Steel load rollers would be noisy and hard on a warehouse floor, so each needs a tyre. The roller's core is a steel cylinder, 64 mm in diameter and 70 long, with a 0.5 mm chamfer at each end, and turns on ball bearings. Its axis is 40 mm above the floor when the forks are down.

Each roller carries 1.8 kN at up to 1.2 m/s and rolls over floor edges of 5 mm. It also scrubs sideways in tight turns, because it cannot steer. The next roller's axis is 90 mm away, with the same tyre. Plates stand 37 mm to each side of the roller's middle, and the underside of the fork's top plate is 49 mm above the axis.

The tyre must not creep round or off its core. Concrete floor, dry, 5 to 40 °C. A truck has four, and we build 300 trucks a year.

Scrubbing under load asks for a tough, bonded tyre. TPU is injection moulded straight onto the core, which is blasted and primed first, so the bond holds it against creep. At 1200 a year a mould is worth having.

The axis height fixes the outside at 80 mm. Over a 64 mm core that leaves 8 mm of tread, and 10 mm between neighbouring rollers.

It is 68 mm wide on the 70 mm core, so 1 mm of steel stays bare at each end. The core's chamfer takes half of that, and the mould seals on the other 0.5 mm; any flash that gets past is trimmed off. The rounded edges leave 62 mm to bear, so the load comes to 1800 / 62 = 29 N for each millimetre of width on average, and to more in the middle, where the tyre is crowned.

The outside falls by 0.6 degrees from the middle to both edges. This lets a mould that parts at the middle release it, and crowns the tyre by about 0.35 mm. The edges are rounded by 3 mm, so that a sideways scrub does not tear them.

The part in CadQuery (millimetres):

```python
"""Roller tread. The roller's axis, level in the truck, is z here; z = 0 is the roller's middle."""

from math import radians, tan
import cadquery as cq

ROLLER_D = 80
ROLLER_W = 70
ROLLER_CORE = 64

d = ROLLER_D
core = ROLLER_CORE
width = ROLLER_W - 2

r, half = d / 2, width / 2
flank = r - half * tan(radians(0.6))
tyre = (
    cq.Workplane("XZ")
    .polyline([(core / 2, -half), (flank, -half), (r, 0), (flank, half), (core / 2, half)])
    .close()
    .revolve(360, (0, 0, 0), (0, 1, 0))
    .edges("%CIRCLE")
    .edges(cq.selectors.RadiusNthSelector(1))  # the tread's two outer rims
    .fillet(3)
)

result = tyre
```
